This piece joins a rover's side beam to the shaft it rocks on. Take the shaft's axis and the beam's inner face as datums.

The beam is 50 mm high, its underside 39 mm above the axis. Its four M5 screws come from outboard, ±22 mm along and ±12 mm about a line 64 mm above the axis. The shaft is 26 mm across. Its 46 mm head bears on you 13 mm outboard of the beam's face, with three M4 screws on a 35 mm circle. Inboard, all fixed parts but the stop pins begin 11 mm from the beam's face.

Two fixed 16 mm stop pins stand 62 mm above the axis, 56.5 mm to one side and 64.5 mm to the other, and reach to 1 mm from the beam's face. You must meet them at 15.4° and 21° of swing.

Worst loads: 1.1 kN vertical; 160 N sideways at a wheel, 213 mm below the axis and 340 mm along; 1.4 kN at a stop. Outdoors, in sand. Four a year, for left and right sides.

The stops set the width. With straight flanks 30 mm either side of the middle, the hub meets the nearer pin at 15.4° and the farther at 21°. The outline is symmetrical, so one piece serves both sides of the rover.

A 10 mm plate lies against the beam's inner face and leaves 1 mm to the fixed parts. Just above the boss it is 55 mm wide. The sideways push, 160 N × 237 mm, bends it there to 37,900 / (55 × 10² / 6) = 41 MPa and twists it with 33 MPa of shear, low for 6061-T6.

Below the beam a 48 mm boss stands 13 mm outboard. It gives the shaft a 23 mm long bore and the head its seat, with room for three M4 threads 10 mm deep. The M5 threads go through the plate.

It is milled from a block. Boss, outline, bore and threads are cut in one set-up, which keeps the bore square to the beam's seat; then the back is faced.

The model, in build123d:

```python
"""Pivot hub."""

import math
from build123d import *

PITCH = {3: 0.5, 4: 0.7, 5: 0.8, 6: 1, 8: 1.25, 10: 1.5, 12: 1.5}  # ISO coarse threads, but M12 is fine
CORE = {3: 2.5, 4: 3.3, 5: 4.2, 6: 5, 8: 6.8, 10: 8.5, 12: 10.5}  # tap drills
SUNK_HEAD = {3: (6.72, 1.86, 2), 4: (8.96, 2.48, 2.5), 5: (11.2, 3.1, 3)}  # ISO 10642
EDGE = 0.4  # lead-in chamfer of bores, spigots and shaft ends
PIVOT_Z = 213
BEAM_H = 50
BEAM_Z = 277
BEAM_SCREW_Z = 12
HUB_SCREW_X = 22
PIVOT_HUB_W, PIVOT_HUB_T, BOSS_D, BOSS_L, BOSS_BORE, BOSS_PCD = 60, 10, 48, 13, 26, 35
UP = (0, 0, 1)
ON = (Align.CENTER, Align.CENTER, Align.MIN)
UNDER = (Align.CENTER, Align.CENTER, Align.MAX)


def circle(d, count=4, start=45):
    """Points on a bolt circle."""
    return [(d / 2 * math.cos(a := math.radians(start + 360 * k / count)), d / 2 * math.sin(a)) for k in range(count)]


def grid(length, width, at=(0, 0)):
    return [(at[0] + a * length / 2, at[1] + b * width / 2) for a in (-1, 1) for b in (-1, 1)]


def spot(point, way):
    """A place on a face; its z points out of the face."""
    return Location(Plane(origin=point, z_dir=way))


def spots(points, z, way=UP):
    return [spot((x, y, z), way) for x, y in points]


def drill(d, depth, cbore=None, sink=None, point=False):
    """A hole at each current place, with a counterbore (across, deep), a countersink for that screw, or the drill's point."""
    Cylinder(d / 2, depth, align=UNDER, mode=Mode.SUBTRACT)
    if cbore:
        Cylinder(cbore[0] / 2, cbore[1], align=UNDER, mode=Mode.SUBTRACT)
    if sink:
        Cone(0.5, SUNK_HEAD[sink][0] / 2, SUNK_HEAD[sink][0] / 2 - 0.5, align=UNDER, mode=Mode.SUBTRACT)
    if point:
        with Locations((0, 0, -depth)):
            Cone(0, d / 2, d / 2 / math.tan(math.radians(59)), align=UNDER, mode=Mode.SUBTRACT)


def lead_in(d):
    """The chamfer at the mouth of a bore."""
    Cone(d / 2, d / 2 + EDGE, EDGE, align=UNDER, mode=Mode.SUBTRACT)


def blind_tap(size, depth):
    """A blind thread, drilled three pitches deeper."""
    drill(size, depth)
    drill(CORE[size], depth + 3 * PITCH[size], point=True)


HUB_SCREWS = grid(2 * HUB_SCREW_X, 2 * BEAM_SCREW_Z)

low, high, half = BEAM_Z - PIVOT_Z - BEAM_H / 2, BEAM_Z - PIVOT_Z + BEAM_H / 2, PIVOT_HUB_W / 2
with BuildPart() as part:
    with BuildSketch() as sketch:
        Polygon((BOSS_D / 2, 0), (half, low), (half, high), (-half, high), (-half, low), (-BOSS_D / 2, 0), align=None)
        fillet(sketch.vertices().group_by(Axis.Y)[-1], 4)
        Circle(BOSS_D / 2)
    extrude(amount=-PIVOT_HUB_T)
    Cylinder(BOSS_D / 2, BOSS_L, align=ON)
    with Locations((0, 0, BOSS_L)):
        drill(BOSS_BORE, BOSS_L + PIVOT_HUB_T)
        lead_in(BOSS_BORE)
    with Locations(*spots(circle(BOSS_PCD, 3, 90), BOSS_L)):
        blind_tap(4, 10)
    with Locations(*spots([(x, BEAM_Z - PIVOT_Z + y) for x, y in HUB_SCREWS], 0)):
        drill(5, PIVOT_HUB_T)

result = part.part
```
